This cup joins a wearer's forearm to the outer shell of a prosthetic arm, and it alone must keep the arm on, without straps. Measured from the shell's mouth toward the wrist, the limb is 68 mm across and ends at about 75 mm; outside the mouth the elbow is 78 mm across at 18 mm and narrows to 62 mm at 38 mm. The shell offers a bore of 87.5 mm at its mouth, a 2 mm wide ring of 60 mm bore centred 64.6 mm in, with a 24 mm gap in line with each electrode, and four radial 4.3 mm holes 10 mm in, at 45 degrees to the electrodes. Two skin electrodes, 27 x 18 x 10 mm, touch opposite sides of the limb 33 mm in. The arm pulls with 200 N, or bends with 100 N across it 285 mm from the mouth. Sweat is constant. We need 200 a year, each for a different limb.

Every limb differs, so the cup is sintered in PA12 straight from its own shape, without a tool. The wall is 1.5 mm, with a flared mouth and a round end.

Bending goes into two seats: an 87 mm spigot at the mouth and a 59.5 mm collar at the far ring. The far seat takes about 100 x 284 / 64 = 440 N. Toward the ring's gaps only 36 mm of its width bears, with 440 / (36 x 2) = 6.1 MPa. Four bosses then carry only pull and twist. Their holes take M4 brass inserts and are blind, so no screw can reach the skin.

Two wings, 6 mm thick and 45 mm long, narrow from about 56 to 20 mm wide. They run straight, 80 mm across inside, so the 78 mm elbow passes without bending them. Wings 2 mm thick that closed to 62 mm themselves would each have to spring out 8 mm, which strains their curved section by about 5%; sintered PA12 should see no more than about 2% every day. Instead, once the limb is in, the wearer slides a pad in from the end of each wing and fixes it from outside with an M4 x 10 thumb screw. The pads close to 62 mm across above the elbow and hang the arm on its bony sides; without them the cup does not hold it. They are pieces of their own, and the arm's designer is asked to add two to each cup, with their screws: PA12 wedges shaped to the limb, 1 mm thick at 18 mm outside the mouth and 9 mm at 38 mm, each with a blind M4 insert 36 mm out. They run on to the wing's end at 45 mm, since the 5 mm wide insert reaches 38.5 mm. A screw holds its pad against 100 N, with 100 / (4 x 6) = 4 MPa on the wing's hole.

Sweat leaves no friction to count on, so on a slope of 8 in 20 the 200 N pull pushes each wing out with 100 x 20 / 8 = 250 N. In a wing 2 mm thick and 44 mm wide, even at the slope's near end, 16.5 mm from the root, that would give 250 x 16.5 / 69 = 60 MPa, and PA12 breaks at about 48. These wings see 250 x 26.5 / 464 = 14 MPa at the root, with the push halfway along the slope. The cup's 1.5 mm wall could not take over their bending: 2 mm inside the mouth, over a wing's width, it would see 250 x 30 / 137 = 55 MPa. So behind each wing it is filled out to the spigot's 87 mm, from boss to boss and 15 mm deep. The weakest place is then the mouth itself, where the shell's bore leaves 3.5 mm: 250 x 28 / 274 = 26 MPa. Wings only 44 mm wide would put 250 x 28 / 120 = 58 MPa there. The electrode windows lie a quarter turn away, in thickened frames with 0.15 mm of play all round.

CAD program (CadQuery, mm):

```python
"""Inner socket. The cup for the limb; z runs from its mouth toward the wrist. Its two wings carry the pads that hang the arm on the elbow's condyles.
Its spigot and its far collar, 64 apart, take the arm's bending. The four screws take pull and twist."""

import math
import cadquery as cq

SIDES = (1, -1)
FAR = 200
PRINT_PLAY = 0.25
M4 = 4
SOCKET_END = -185
LINER_SEAT, LIMB_R, LINER_WALL, LINER_TUBE, LINER_SPIGOT = (87.5, 15), 34, 1.5, (19, 44), 2
LINER_SCREW_ANGLES = range(45, 360, 90)
LINER_SCREW_AT = 10
LINER_BOSS_D = 9.5
LINER_INSERT = (M4, 5, 4)  # bore, outside, width
FAR_SEAT_D = 60
FAR_COLLAR = (62, 66.5)
LINER_WING, LINER_WING_HALF, WING_WALL = [(40, -LINER_WALL), (40, -45)], (30, 10), 6  # radii along the limb; half widths at root and tip
PAD_SCREW_D, PAD_SCREW_AT = 4.3, -36  # the hole for each pad's M4 thumb screw
ELECTRODE, ELECTRODE_X, ELECTRODE_R = (27, 18, 10), SOCKET_END + 33, LIMB_R - 1.5


def polar(radius, angle, z=0):
    return radius * math.cos(angle), z + radius * math.sin(angle)


def turn(points):
    """Revolves an outline (radius, z) about z."""
    return cq.Workplane("XZ").polyline(points).close().revolve(360, (0, 0), (0, 1))


(near, far), seat, outer = LINER_TUBE, LINER_SEAT[0] / 2 - PRINT_PLAY, LIMB_R + LINER_WALL
(root, tip), (mouth, _), end = LINER_WING_HALF, LINER_WING[0], LINER_WING[-1][1]

boss = cq.Workplane("YZ", origin=(seat - LINER_BOSS_D, 0, LINER_SCREW_AT)).circle(LINER_BOSS_D / 2).extrude(LINER_BOSS_D + 1)
# the filling behind the wings, from boss to boss
bosses = (
    cq.Workplane("XY", origin=(0, 0, LINER_SPIGOT / 2))
    .rect(2 * root, 2 * FAR)
    .extrude(LINER_SEAT[1] - LINER_SPIGOT / 2)
)
for angle in LINER_SCREW_ANGLES:
    bosses = bosses.union(boss.rotate((0, 0, 0), (0, 0, 1), angle))
bosses = bosses.intersect(turn([(mouth + 0.5, 0), (seat, 0), (seat, near), (LIMB_R + 0.5, near)]))

wing_outline = (
    cq.Sketch()
    .polygon([(-root - 3, 10), (-tip, end), (tip, end), (root + 3, 10), (-root - 3, 10)])
    .vertices()
    .fillet(8)
)
wings = turn([*LINER_WING, *((r + WING_WALL, z) for r, z in LINER_WING[::-1])])
wings = wings.intersect(cq.Workplane("XZ").placeSketch(wing_outline).extrude(FAR, both=True))
# through both wings
wings = wings.cut(cq.Workplane("XZ", origin=(0, 0, PAD_SCREW_AT)).circle(PAD_SCREW_D / 2).extrude(FAR, both=True))

cup = (
    cq.Workplane("XZ")
    .moveTo(outer, far)
    .threePointArc(polar(outer, math.pi / 4, far), (0, far + outer))
    .lineTo(0, far + LIMB_R)
    .threePointArc(polar(LIMB_R, math.pi / 4, far), (LIMB_R, far))
    .polyline(
        [
            (LIMB_R, near),
            (mouth, 0),
            (mouth, -LINER_WALL),
            (seat + 3, -LINER_WALL),
            (seat + 3, 0),
            (seat, 0),
            (seat, LINER_SPIGOT),
            (mouth + 0.9, LINER_SPIGOT),
            (outer, near),
        ],
        includeCurrent=True,
    )
    .close()
    .revolve(360, (0, 0), (0, 1))
    .union(wings)
)

electrode_z = ELECTRODE_X - SOCKET_END
frame = (
    cq.Workplane("XY")
    .box(outer + 1 - ELECTRODE_R, ELECTRODE[1] + 2 * 1.7, ELECTRODE[0] + 2 * 1.7)
    .edges("|X")
    .fillet(4)
)
for s in SIDES:
    cup = cup.union(frame.translate((s * (ELECTRODE_R + outer + 1) / 2, 0, electrode_z)))
window = (
    cq.Workplane("XY")
    .box(2 * FAR, ELECTRODE[1] + 2 * 0.15, ELECTRODE[0] + 2 * 0.15)
    .edges("|X")
    .fillet(3.1)
    .translate((0, 0, electrode_z))
)
cup = cup.cut(window)

collar_r = FAR_SEAT_D / 2 - PRINT_PLAY
collar = turn(
    [
        (collar_r, FAR_COLLAR[0]),
        (collar_r, FAR_COLLAR[1] - 0.8),
        (collar_r - 0.8, FAR_COLLAR[1]),
        (FAR_SEAT_D / 2 - 3.5, FAR_COLLAR[1]),
    ]
)
cup = cup.union(collar).union(bosses)

# blind, so that no screw can reach the limb
bore, outside, width = LINER_INSERT
screw_hole = (
    cq.Workplane("XZ", origin=(seat, 0, LINER_SCREW_AT))
    .polyline(
        [
            (-width - 1, 0),
            (-width - 1, bore / 2 - 0.8),
            (-width - 0.2, bore / 2),
            (-width, bore / 2),
            (-width, outside / 2),
            (1, outside / 2),
            (1, 0),
        ]
    )
    .close()
    .revolve(360, (0, 0), (1, 0))
)
for angle in LINER_SCREW_ANGLES:
    cup = cup.cut(screw_hole.rotate((0, 0, 0), (0, 0, 1), angle))

result = cup
```
